Each wheel of a small walking robot turns on a fixed axle that also houses its gear motor; ten axles are needed a year. From the body wall's seat, outward: the wall has a 19.3 mm hole 2.2 deep and three M2.5 threads on a 28 circle, one of them straight above the axis; two bearings 20 x 27 x 4, with inner rings 22.4 across, start at 3.2 and 16.4; a 22 mm retaining disc closes the end and must leave them 0.1 of play. The motor, 12 x 10 in section, passes a slot in the wall that keeps its 12 mm side level; it has its front face at 15.7, with a 4 mm boss and two M1.6 threads 9 apart, side by side, and three M2 shoulder screws on a 15.4 circle carry planet gears on the axle's end, with about 43 N on each in a jam, while a foot brings 18 N at 23.5 from the seat and 7 N sideways, 101 off the axis.

Bearings, motor and planets must share one axis, so this is a turned part: journal, shoulder and motor pilot are cut in one chucking. Aluminium 6061-T6 is ample. At the shoulder the foot bends the tube with 18 x 20.3 + 7 x 101 = 1.1 N m, under 3 MPa.

The journal is 19.98 mm. A 16 mm bore takes the motor, whose diagonal is 15.6, and leaves a 2 mm wall. The shoulder, 22 mm, touches only the bearing's inner ring. The end lies at 20.5, which gives the 0.1 of play.

The end wall is 4.8 mm thick. It holds the planets' M2 threads, 3.5 deep, and the motor's countersunk screws, whose heads must stay under the face because the retaining disc lies on it. The flange is 34.6 x 2.5 mm, just enough for three countersunk M2.5 heads between shoulder and rim. A 19 mm spigot centres it in the wall.

CAD program (CadQuery, mm):

```python
"""Stub axle. The flange's seat on z = 0."""

import cadquery as cq

EDGE = 0.3  # lead-in of turned pieces and their seats
M16_HOLE = 1.8
M25_HOLE = 2.9
M16_SINK = 4
M25_SINK = 5.6
BODY_W = 90
PAD_D = 34.6
PAD_T = 3
MOTOR_AT = 63.7
MOTOR_SCREWS = 9
BEARING_W = 4
BEARINGS_AT = (51.2, 64.4)
BEARING_FLOAT = 0.1
AXLE_AT, AXLE_END = BODY_W / 2 + PAD_T, BEARINGS_AT[1] + BEARING_W + BEARING_FLOAT
AXLE_D, AXLE_ROOM_D, AXLE_PILOT, SHOULDER_D = 19.98, 16, 4.1, 22
AXLE_FLANGE_T, AXLE_SPIGOT_D, AXLE_SPIGOT_L, AXLE_PCD = 2.5, 19, 2, 28
MODULE = 0.5
SHIFT = 0.4
SUN_TEETH, PLANET_TEETH, PLANETS, FIRST_PLANET = 12, 18, 3, 90
PLANET_PCD = MODULE * (SUN_TEETH + PLANET_TEETH + 2 * SHIFT)
STUD_THREAD = 2
STUD_THREAD_L = 3.5


shoulder, wall, end, c = BEARINGS_AT[0] - AXLE_AT, MOTOR_AT - AXLE_AT, AXLE_END - AXLE_AT, EDGE
end_face = cq.Workplane("XY", origin=(0, 0, end))
flange_face = cq.Workplane("XY", origin=(0, 0, AXLE_FLANGE_T))

axle = (
    cq.Workplane("XZ")
    .polyline([
        (AXLE_ROOM_D / 2 + c, -AXLE_SPIGOT_L), (AXLE_SPIGOT_D / 2 - c, -AXLE_SPIGOT_L), (AXLE_SPIGOT_D / 2, c - AXLE_SPIGOT_L), (AXLE_SPIGOT_D / 2, 0),
        (PAD_D / 2, 0), (PAD_D / 2, AXLE_FLANGE_T), (SHOULDER_D / 2, AXLE_FLANGE_T), (SHOULDER_D / 2, shoulder), (AXLE_D / 2, shoulder), (AXLE_D / 2, end - c), (AXLE_D / 2 - c, end),
        (AXLE_PILOT / 2, end), (AXLE_PILOT / 2, wall), (AXLE_ROOM_D / 2, wall), (AXLE_ROOM_D / 2, c - AXLE_SPIGOT_L),
    ])
    .close()
    .revolve(360, (0, 0, 0), (0, 1, 0))
    .copyWorkplane(end_face)
    .polarArray(MOTOR_SCREWS / 2, 0, 360, 2)
    .cskHole(M16_HOLE, M16_SINK, 90, depth=end - wall)  # N20 face: two M1.6
    .copyWorkplane(flange_face)
    .polarArray(AXLE_PCD / 2, 90, 360, 3)
    .cskHole(M25_HOLE, M25_SINK, 90, depth=AXLE_FLANGE_T)
    .copyWorkplane(end_face)
    .polarArray(PLANET_PCD / 2, FIRST_PLANET, 360, PLANETS)
    .hole(STUD_THREAD, STUD_THREAD_L)
)

result = axle
```
